A drone's payload plate is tied to each of its four legs by this piece, which forms the inboard half of a clamp round a 25 mm tube. The tube leans 22° from the vertical, its foot outward. From its axis, at a level 5 mm under the plate, the plate's edge lies 34.9 mm inboard and its two 3.4 mm holes 42.9 and 61.9 mm inboard. The clamp's other half brings two M3 screws, 39 mm apart, square to the tube and one on each side of it. In a hard landing the tube pushes outward and slightly up, square to its own axis, with 350 N. Outdoor use; 800 a year.

The lean is milled into this piece, so the plate's holes stay square and the clamp's other half stays plain. 6061 is machined in tilted set-ups and anodised.

The body is 10 mm high, with a back of 17.5 mm radius round a 25 mm bore at 22°. Its face stops 0.5 mm short of the tube's axis, so the screws can close the clamp. The M3 threads run through ears 47 mm wide. They start 1.4 mm up the tube from the bore's centre; since they slope down inboard, they would otherwise break out of the ears' lower face.

An arm 12 mm wide and 5 mm thick lies under the plate and has two M3 threads. The push's upward part, 350 × sin 22° = 131 N, bends it at the plate's edge: 131 N × 35 mm / 50 mm³ = 92 MPa. The outward part, which pulls 2.5 mm below the arm's middle, adds about 22 MPa; the sum is under half of the alloy's yield.

The part in CadQuery (millimetres):

```python
"""Collar bracket. Carries the payload plate; its end is half a clamp, leaning with the strut."""

import math
import cadquery as cq

PLATE_T = 2
BLEND = 4.2
TRAY_W = 410
TRAY_Z = 420
COLLAR_H, COLLAR_ARM_W, COLLAR_ARM_T, COLLAR_SCREWS_Y, COLLAR_BACK_R, COLLAR_EAR = 10, 12, 5, (178, 197), 17.5, 9
CAP_PITCH = 39
CAP_W = 47
CAP_GAP = 0.5
CAP_RISE = 1.4
LEG_D = 25
LEG_LEAN = 22
TRACK = 790
FOAM_D = 58
SKID_Z = FOAM_D / 2
SIN, COS = math.sin(math.radians(LEG_LEAN)), math.cos(math.radians(LEG_LEAN))
COLLAR_Z = TRAY_Z - PLATE_T - COLLAR_H / 2


def leg_y(z):
    """How far a strut's axis stands out at a height."""
    return TRACK / 2 - (z - SKID_Z) * SIN / COS


screws = [y - leg_y(COLLAR_Z) for y in COLLAR_SCREWS_Y]

# ring, arm and ears, blended where they meet
base = cq.Workplane("XY", origin=(0, 0, -COLLAR_H / 2))
arm = base.center(0, screws[0] / 2).slot2D(COLLAR_ARM_W - screws[0], COLLAR_ARM_W, 90).extrude(COLLAR_H)
ears = base.rect(CAP_W, 2 * COLLAR_EAR).extrude(COLLAR_H)
bracket = (
    base.circle(COLLAR_BACK_R)
    .extrude(COLLAR_H)
    .union(arm)
    .union(ears)
    .edges("|Z")
    .edges(cq.selectors.BoxSelector((-COLLAR_BACK_R, -COLLAR_BACK_R, -1), (COLLAR_BACK_R, -COLLAR_EAR / 2, 1)))
    .fillet(BLEND)
)

# the arm is thinner than the collar
bracket = bracket.cut(
    cq.Workplane("XY", origin=(0, -COLLAR_BACK_R - BLEND - TRAY_W / 2, COLLAR_H / 2 - COLLAR_ARM_T))
    .box(CAP_W, TRAY_W, COLLAR_H, centered=(True, True, False))
    .translate((0, 0, -COLLAR_H))
)

# strut, the cap's half and the cap screws
clamp = (
    cq.Workplane("XY")
    .cylinder(4 * COLLAR_H, LEG_D / 2)
    .union(
        cq.Workplane("XY", origin=(0, -CAP_GAP, 0))
        .box(2 * CAP_W, CAP_W, CAP_W, centered=(True, False, True))
    )
    .union(
        cq.Workplane("XZ")
        .pushPoints([(x, CAP_RISE) for x in (-CAP_PITCH / 2, CAP_PITCH / 2)])
        .circle(3 / 2)
        .extrude(COLLAR_EAR + 3)
    )
    .rotate((0, 0, 0), (1, 0, 0), LEG_LEAN)  # its z runs up a strut on the +y side
)
bracket = bracket.cut(clamp)

# plate screws
bracket = bracket.cut(base.pushPoints([(0, y) for y in screws]).circle(3 / 2).extrude(COLLAR_H))

result = bracket
```
